A mower's floating body stands on four posts, each with a glass-filled nylon slider that rests in a blind well in the chassis lid and must rise 8 mm, no further, when the body is lifted; this part closes the well and guides the slider, 240,000 a year. With the lid's top as datum, the well is 21.6 mm across at its mouth, with a 0.8 mm radius round the edge, the slider's 20.8 mm flange rests with its top 22 mm down, its 12 mm stem comes up through the middle, a coil spring 16 mm across presses it down with under 10 N, and screw holes for 2.9 mm screws lie 19 mm to each side. The post's tip, 52 mm up, is pushed sideways with 14 N; a 24 x 1.5 mm O-ring must seal against the lid, and a rubber gaiter's cuff, 19.6 mm in bore and 2.2 mm high, must hold on top.

The stem slides in this part under side load, so I mould it in acetal, which runs dry against nylon. The bore has 0.24 to 0.36 mm play and is about 6 mm long. The slider's flange in the well, far below, takes the other half of the tilt.

A sleeve reaches 14 mm down into the well. It centres the cap, and its end stops the flange after exactly 8 mm. The spring fits inside the sleeve and presses against the cap's underside.

The 3 mm flange has a groove that squeezes the O-ring by a fifth when the two screws pull it down. Above it stands a neck 21 mm across, which stretches the gaiter's cuff by 7%. A bead 1.2 mm proud keeps the cuff from climbing off. The bead is an undercut, so two slides in the mould form the neck below it.

CAD program (FreeCAD, mm):

```python
"""Post cap. Guides the slider; its sleeve centres it in the well and ends the lift. The lid's top lies at z = 162."""

import FreeCAD as App
import Part
from FreeCAD import Vector

DRAFT = 0.0175  # 1 degree, as a slope
WALL = 3
CHASSIS_WALL = 4
SMALL_CLEAR = 3.2
RIM = 158
DECK = RIM + CHASSIS_WALL
WELL_D, WELL_FLOOR, POST_LIFT, POST_SCREW = 21, 137, 8, 19
STEM_D = 12
CAP_NECK = 21
CUFF_HIGH = 2.2
BEAD = 1.2
POST_RING = (24, 1.5)


def prism(corners, low, high):
    points = [Vector(x, y, low) for x, y in corners]
    return Part.Face(Part.makePolygon(points + points[:1])).extrude(Vector(0, 0, high - low))


def turned(*profile):
    """A half section (r, z), revolved about z."""
    points = [Vector(r, 0, z) for r, z in profile]
    return Part.Face(Part.makePolygon(points + points[:1])).revolve(Vector(0, 0, 0), Vector(0, 0, 1), 360)


def peg(d, root, tip, slope=DRAFT):
    """A round boss or cored hole, d across at its root."""
    return turned((0, root), (d / 2, root), (d / 2 - slope * abs(tip - root), tip), (0, tip))


def upright_edges(part, x):
    """The vertical edges at this distance to either side of the middle."""
    return [e for e in part.Edges if e.BoundBox.ZLength > 1 and e.BoundBox.XLength < 0.001 and abs(abs(e.CenterOfMass.x) - x) < 0.001]


def round_edges(part, *rings):
    """The circular edges with these radii and heights (r, z)."""
    return [
        e for e in part.Edges
        if isinstance(e.Curve, Part.Circle)
        and any(abs(e.Curve.Radius - r) < 0.001 and abs(e.Curve.Center.z - z) < 0.001 for r, z in rings)
    ]


def ring_groove(ring, face):
    """The groove that squeezes an O-ring by a fifth against a face."""
    (bore, cord), floor = ring, face + 0.8 * ring[1]
    return turned((bore / 2 - 0.25, face), (bore / 2 + cord + 0.3, face), (bore / 2 + cord + 0.25, floor), (bore / 2 - 0.2, floor))


SLIDER_FLANGE, CAP_TOP = WELL_FLOOR + 3, DECK + WALL
CAP_BEAD = CAP_TOP + CUFF_HIGH
CAP_CORNER = 0.5  # as much radius as the lift spring's seat and the well's mouth leave

stop, neck, high, bore = SLIDER_FLANGE + POST_LIFT, CAP_NECK / 2, CAP_BEAD + BEAD, STEM_D / 2 + 0.12
end = POST_SCREW + 5

cap = prism([(4, -end), (16, -8), (16, 8), (4, end), (-4, end), (-16, 8), (-16, -8), (-4, -end)], DECK, CAP_TOP)
cap = cap.makeFillet(4, upright_edges(cap, 4))
cap = cap.makeFillet(10, upright_edges(cap, 16))

collar = turned((0, CAP_TOP), (neck, CAP_TOP), (neck, CAP_BEAD), (neck + BEAD, CAP_BEAD), (neck + BEAD, CAP_BEAD + 0.5), (neck + 0.3, high), (0, high))
sleeve = peg(WELL_D + 0.3, DECK, stop)
cap = cap.multiFuse([collar, sleeve]).removeSplitter()
cap = cap.cut(turned((0, stop), (8.7, stop), (8.5, DECK), (bore + 0.5, DECK), (bore + 0.06, DECK + 0.5), (bore, high), (0, high)))

cap = cap.makeFillet(CAP_CORNER, round_edges(cap, ((WELL_D + 0.3) / 2, DECK), (8.5, DECK), (neck, CAP_TOP)))
cap = cap.cut(ring_groove(POST_RING, DECK))
for y in (-POST_SCREW, POST_SCREW):
    cap = cap.cut(Part.makeCylinder(SMALL_CLEAR / 2, WALL, Vector(0, y, DECK)))

result = cap
Part.show(result)
```
